A robot's wrist fork swings on a gear unit at its left and needs a pivot at its right. A fast shaft must also pass through the middle of that pivot.

Let x run along the swing axis from the wrist centre. The wrist body has a 50 mm bore from x = 25 to 65, with an M10 set screw at x = 53 to lock what is in it. The fork's ball bearing, 50 × 72 × 12, sits at x = 74 to 86, with a lip seal on 50 mm just inside it. The shaft runs in two bearings, 20 × 37 × 9, at x = 43 to 52 and 79 to 88. A gear turns from x = 94 outward.

The pivot is pushed in from the right once the fork is in place, and it centres the fork. Expect about 7 kN across it with the tool held out level. We need 100 a year.

One sleeve does both jobs: its outside carries the fork and its bore holds the shaft's bearings. Turning gives both diameters on one axis, which lets the pivot centre the fork.

The outside is 50.02 mm, a light press in the body over 22 mm of length, behind a 2 mm lead-in. A 58 mm collar from x = 86 to 92 stops the fork's bearing and ends 2 mm short of the gear.

Inside, a 33 mm lip stops the inner bearing at x = 43. A groove at x = 88 takes a circlip behind the outer one. The wall between is 6.5 mm. At 7 kN, 15 mm out from the body, it is bent to only about 12 MPa.

The material is 42CrMo4, since the seal's lip runs on the outside and the set screw bears on it.

The model, in FreeCAD:

```python
"""Trunnion. The swing axis is z here: z = 0 is the wrist centre, and the sizes named X are heights along z."""

import FreeCAD as App
import Part
from FreeCAD import Vector

Z = Vector(0, 0, 1)
LEAD_IN = 0.5
SNUG = 0.01  # bearing seats


def spun(profile):
    """The solid of a profile of (radius, height)."""
    points = [Vector(r, 0, h) for r, h in profile]
    face = Part.Face(Part.makePolygon(points + points[:1]))
    return face.revolve(Vector(0, 0, 0), Z, 360)


SIDE_BEARING = (20, 37, 9)
BORE_CLIP = (39, 1.5, 1.6)
SIDE_SEAT = SIDE_BEARING[1] - SNUG
SIDE_SEATS = (43, 79)
BORE_CLIP_X = SIDE_SEATS[1] + SIDE_BEARING[2]
TRUNNION = 50
TRUNNION_X = (41, 92)
TRUNNION_COLLAR = 58
SIDE_SHOULDER = 33
TRUNNION_PROFILE = [(SIDE_SHOULDER / 2, TRUNNION_X[0]), (TRUNNION / 2 - 1, TRUNNION_X[0]), (TRUNNION / 2 + SNUG, TRUNNION_X[0] + 2), (TRUNNION / 2 + SNUG, TRUNNION_X[1] - 6), (TRUNNION_COLLAR / 2, TRUNNION_X[1] - 6),
                    (TRUNNION_COLLAR / 2, TRUNNION_X[1]), (SIDE_SEAT / 2 + LEAD_IN, TRUNNION_X[1]), (SIDE_SEAT / 2, TRUNNION_X[1] - LEAD_IN), (SIDE_SEAT / 2, SIDE_SEATS[0]), (SIDE_SHOULDER / 2, SIDE_SEATS[0])]


def make_trunnion():
    trunnion = spun(TRUNNION_PROFILE)
    return trunnion.cut(Part.makeCylinder(BORE_CLIP[0] / 2, BORE_CLIP[2], Z * BORE_CLIP_X, Z))


result = make_trunnion()
Part.show(result)
```
